- Swings one finger of a robot's gripper; two links, one on each side, share a finger's load.
- Datum: the driving shaft's axis, x toward the finger.
- Driving shaft: ends in a 7 mm square, 2.8 mm long, with an M4 thread in its end and a washer 12 mm across. Two sides of the square lie along x.
- Finger's pin: at x 112, 5.95 mm across, with an M4 thread in its end.
- Two more such pins tie the pair together, at x 36 and 92.
- The gripper's housing lies 0.3 mm from the link's inner face.
- Load: up to 7.5 N m from the shaft, both ways.
- Rain and grit. 240 a year.

Torque enters through a small square, and that decides the material. With 7.5 N m on a 7 mm square 2.8 mm long, the flanks bear up to about 165 MPa. 7075 takes that well, so a flat laser-cut plate will do and no separate hub is needed.

The laser cuts a round pilot hole, which is then broached to 7.04 mm. The 0.04 mm of clearance keeps the finger's play small.

The link tapers from 18 mm wide at the shaft to 11 mm at the finger, as the bending falls. Beside the square it is about 50 MPa.

Three 4.2 mm holes take the M4 screws of the pins. These clamp the link against the pins' ends, so the pair acts as a stiff frame. The plate is flat on both sides, to pass the housing at 0.3 mm. It is tumbled and anodised.

CAD program (CadQuery, mm):

```python
"""Inner link."""

from math import acos, cos, degrees, radians, sin
import cadquery as cq


def toward(point, length, angle):
    """The point that lies so far from another, at that angle."""
    return point[0] + length * cos(radians(angle)), point[1] + length * sin(radians(angle))


FINGER_LINK = 112
LINK_T = 3
LINK_SPACERS = (36, 92)
SQUARE_HOLE = 7.04


def belt(r, s, length):
    """The outline round two circles, the first at the origin and the second along x."""
    a, b = (0, 0), (length, 0)
    normal = degrees(acos((r - s) / length))
    return (
        cq.Workplane("XY")
        .moveTo(*toward(a, r, -normal))
        .lineTo(*toward(b, s, -normal))
        .threePointArc((length + s, 0), toward(b, s, normal))
        .lineTo(*toward(a, r, normal))
        .threePointArc((-r, 0), toward(a, r, -normal))
        .close()
    )


def make_inner_link():
    return (
        belt(9, 5.5, FINGER_LINK)
        .extrude(LINK_T)
        .faces(">Z")
        .workplane(origin=(0, 0, 0))
        .rect(SQUARE_HOLE, SQUARE_HOLE)
        .cutThruAll()
        .faces(">Z")
        .workplane(origin=(0, 0, 0))
        .pushPoints([(x, 0) for x in (*LINK_SPACERS, FINGER_LINK)])
        .hole(4.2)
    )


result = make_inner_link()
```
